- Stands on a desk, carries a turning robot arm and houses its electronics. Distances are from the turning axis, heights from the desk.
- Micro servo: case 22.8 x 12.2 mm, lugs 32 mm overall, holes 28 mm apart; output on the axis, lug tops at 20.8 mm. It must be replaceable.
- Thrust ring, 58/52 mm diameter, 1 mm thick, top at 32.4 mm.
- Two steel weights beside the servo: segments of 26.6 mm radius, flats 9.1 mm out, 19.05 mm high.
- Board 66 x 42 mm, centred 77 mm out, underside at 6 mm, holes 59 x 35 mm apart. Its barrel plug enters sideways, 60 mm out, 14 mm up.
- Lid, 2.4 mm thick, top at 32 mm, held by a hook 117 mm out and two 2.9 mm tapping screws 39 mm out, 37 mm apart; potentiometers hang 8.5 mm below it, up to 111 mm out.
- Four servo leads run from the axis to the board.
- The arm leans out with 0.16 N m; everything weighs 5.2 N.
- Room: 200 x 110 mm. Indoors, 35 °C. 150 a year.

The base must not tip, and must take servo, weights and board from different sides. The arm moves the centre of mass 0.16 / 5.2 = 31 mm sideways, so the rubber feet at the rim stand at 41 mm radius under a 93 mm foot. The base would tip over the line between two feet, which at the front is only 41 x cos 35° = 34 mm out; that is still enough, and the box's weight behind the axis adds to the margin there.

At 150 a year it is printed in PLA as one piece, foot on the bed and open at the top. The box walls are 2 mm. The tower has a 54 mm bore for the weights and a rebate for the thrust ring.

The servo goes in from below, so it can be changed with the arm's ring and weights in place. Its lugs clamp a 1.6 mm ledge against nuts in slots, because a tapping screw so near the case could split the print. The leads leave through an 18 mm door whose pointed top prints without support. The plug's window is 11.5 mm square, short enough to bridge.

The part in CadQuery (millimetres):

```python
"""Base."""

from math import cos, radians, sin
import cadquery as cq

PLAY = 0.3  # between printed faces that pass each other
PILOT = {1.5: 1.2, 2.2: 1.7, 2.9: 2.3, 3: 2.4}  # for tapping screws
SERVO_L, SERVO_W, SERVO_MID = 22.8, 12.2, 5.3
LUG_SPAN = 32
LUG_PITCH = 28
CASE_TOP = 4
LUGS = [
    cq.Location((SERVO_MID, 0, 0)) * cq.Location((0, 0, 0), (0, 0, 1), turn) * cq.Location((-LUG_PITCH / 2, 0, 0))
    for turn in (0, 180)
]  # their holes; x points to the case
M2_HOLE, M2_FLATS, M2_NUT_H, LUG_NUT_Z = 2.2, 4, 1.6, 1.6  # the lugs are bolted: so near the case, a tapping screw could split the print
BOX_X, BOX_W, BOX_H, BOX_R, WALL = -125, 48, 29.6, 4, 2
TOWER_D, FOOT_D, FOOT_T = 63, 93, 2
FLARE_X, JUNCTION = -47, 109  # the sides flare out from here, and meet the tower at this angle
WINDOW_X, WINDOW_Z, WINDOW = -60, 14, 11.5
LID_T = 2.4
DECK = BOX_H + LID_T
LID_SCREWS = [(-39, s * 18.5) for s in (-1, 1)]
LID_CUT_R = 30.5  # the lid ends at this radius, round the tower's collar
HOOK_X = -117
HOOK_W = 6
HOOK = 1.5
FLOOR, TOWER_BORE, DOOR_W, DOOR_H = 3, 54, 18, 18
BASE_SERVO_Z, CRADLE_TOP, TIE_POST = 20.8, 26, (-38, 9)
RING_D = 58
RING_T = 1
PAD_D, PAD_T, SOLE = 8, 1, 0.6  # sunk rubber feet, on which the base stands SOLE above the desk
PAD_R, PAD_ANGLES, PAD_INSET = 41, (-100, -35, 35, 100), 6.5  # four at the foot's rim, two at the box's end
PADS = [(PAD_R * cos(radians(a)), PAD_R * sin(radians(a))) for a in PAD_ANGLES] + [(BOX_X + PAD_INSET, s * (BOX_W / 2 - PAD_INSET)) for s in (-1, 1)]
BOARD_X = -77
BOARD_L = 66
BOARD_W = 42
BOARD_Z = 6
BOARD_HOLES = [(s * (BOARD_L / 2 - 3.5), t * (BOARD_W / 2 - 3.5)) for s in (-1, 1) for t in (-1, 1)]
DISC_Z = DECK + 0.4


def polar(r, angle):
    return r * cos(radians(angle)), r * sin(radians(angle))


def level(z):
    """A horizontal workplane at height z."""
    return cq.Workplane("XY", origin=(0, 0, z))


def servo_prism(length, room, z0, z1):
    return (
        level(z0)
        .center(SERVO_MID, 0)
        .rect(length + 2 * room, SERVO_W + 2 * room)
        .extrude(z1 - z0)
        .edges("|Z")
        .fillet((2 if length > SERVO_L else 0.5) + room)
    )


def lug_nut_room():
    # Slots for a lug's M2 screw and nut; they open into the servo's pocket, where its case shuts the nut in
    reach, flats = (LUG_PITCH - SERVO_L) / 2, M2_FLATS + 0.1
    along = (False, True, False)
    return (
        level(0)
        .circle(M2_HOLE / 2)
        .extrude(CASE_TOP + PLAY)
        .union(level(0).box(reach, M2_HOLE, CASE_TOP + PLAY, centered=along))
        .union(level(LUG_NUT_Z).polygon(6, flats / cos(radians(30))).extrude(M2_NUT_H + PLAY))
        .union(level(LUG_NUT_Z).box(reach, flats, M2_NUT_H + PLAY, centered=along))
    )


def box_prism(inset, z0, z1):
    """The long box, flaring out to the tower."""
    side, end = BOX_W / 2 - inset, BOX_X + inset
    x, y = polar(TOWER_D / 2 - inset, JUNCTION)
    return (
        level(z0)
        .polyline([(x, y), (FLARE_X, side), (end, side), (end, -side), (FLARE_X, -side), (x, -y)])
        .close()
        .extrude(z1 - z0)
        .edges("|Z")
        .filter(lambda e: abs(e.Center().x - FLARE_X) < 0.1)
        .fillet(80)
        .edges("|Z and <X")
        .fillet(BOX_R - inset)
    )


p = level(SOLE).circle(FOOT_D / 2).extrude(FOOT_T).faces(">Z").edges().fillet(1.2)
p = p.union(box_prism(0, SOLE, BOX_H)).cut(box_prism(WALL, FLOOR, BOX_H))

# Tower, stepped in for the lid, with a short rib at the foot of each crease
p = p.union(level(SOLE).circle(TOWER_D / 2).extrude(DECK - SOLE))
p = p.cut(
    cq.Workplane("XY", origin=(polar(TOWER_D / 2, JUNCTION)[0] - TOWER_D, 0, BOX_H))
    .box(TOWER_D, 2 * TOWER_D, LID_T, centered=(False, True, False))
)
for s in (-1, 1):
    x, y = polar(TOWER_D / 2, s * JUNCTION)
    p = p.union(cq.Workplane(obj=cq.Solid.makeCone(1.2, 0.5, 8, cq.Vector(x, y, SOLE + FOOT_T))))

# Its collar, bore and seat for the thrust ring, and the pointed door that the leads pass through
p = (
    p.union(level(DECK).circle(LID_CUT_R - 0.2).extrude(-LID_T))
    .cut(level(FLOOR).circle(TOWER_BORE / 2).extrude(DECK - FLOOR))
    .cut(level(DECK).circle(RING_D / 2 + 0.1).extrude(-(DECK - DISC_Z + RING_T)))
)
p = p.cut(
    cq.Workplane("YZ")
    .polyline([(-DOOR_W / 2, FLOOR), (DOOR_W / 2, FLOOR), (DOOR_W / 2, DOOR_H), (0, DOOR_H + DOOR_W / 2), (-DOOR_W / 2, DOOR_H)])
    .close()
    .extrude(-TOWER_D / 2 - 1)
)

# Window for the supply's 5.5 x 2.1 barrel plug, with a bevelled rim
p = p.cut(cq.Workplane("XY", origin=(WINDOW_X, -BOX_W / 2, WINDOW_Z)).box(WINDOW, 3 * WALL, WINDOW))
reach = WINDOW / 2 + 0.1
p = p.edges(
    cq.selectors.BoxSelector(
        (WINDOW_X - reach, -BOX_W / 2 - 0.1, WINDOW_Z - reach),
        (WINDOW_X + reach, -BOX_W / 2 + 0.1, WINDOW_Z + reach),
    )
).chamfer(0.5)

# Columns and hooked post that hold the lid
for x, y in LID_SCREWS:
    p = p.union(level(FLOOR).center(x, y).circle(3.5).extrude(BOX_H - FLOOR))
    p = p.union(level(FLOOR).center(x, y + (3 if y > 0 else -3)).rect(WALL, 6).extrude(BOX_H - FLOOR))
p = p.cut(level(BOX_H).pushPoints(LID_SCREWS).circle(PILOT[2.9] / 2).extrude(-9))
p = p.union(
    cq.Workplane("XZ", origin=(HOOK_X, 0, BOX_H))
    .polyline([(0, 0), (0, -1), (HOOK, -1 - HOOK), (HOOK, FLOOR - BOX_H), (6, FLOOR - BOX_H), (6, 0)])
    .close()
    .extrude(HOOK_W / 2, both=True)
)

# Bosses of the board
board = level(BOARD_Z).center(BOARD_X, 0).pushPoints(BOARD_HOLES)
p = p.union(board.circle(2.75).extrude(FLOOR - BOARD_Z))
board = level(BOARD_Z).center(BOARD_X, 0).pushPoints(BOARD_HOLES)
p = p.cut(board.circle(PILOT[2.2] / 2).extrude(-BOARD_Z))

# Cradle of the base servo, which goes in from below, and the way out for its lead and plug
p = (
    p.union(servo_prism(LUG_SPAN, 2.6, FLOOR, CRADLE_TOP))
    .cut(servo_prism(LUG_SPAN, 0.2, 0, BASE_SERVO_Z))
    .cut(servo_prism(SERVO_L, 0.25, 0, CRADLE_TOP))
)
for lug in LUGS:
    p = p.cut(cq.Workplane(obj=lug_nut_room().val().moved(cq.Location((0, 0, BASE_SERVO_Z)) * lug)))
p = p.cut(level(FLOOR).center(SERVO_MID - LUG_SPAN / 2, 0).rect(8, 9).extrude(7))

# Post that the servos' leads are tied to, and recesses of the feet
p = p.union(level(FLOOR).center(*TIE_POST).circle(2.5).extrude(DOOR_H))
p = p.cut(level(0).pushPoints(PADS).circle(PAD_D / 2 + 0.2).extrude(PAD_T))

result = p
```
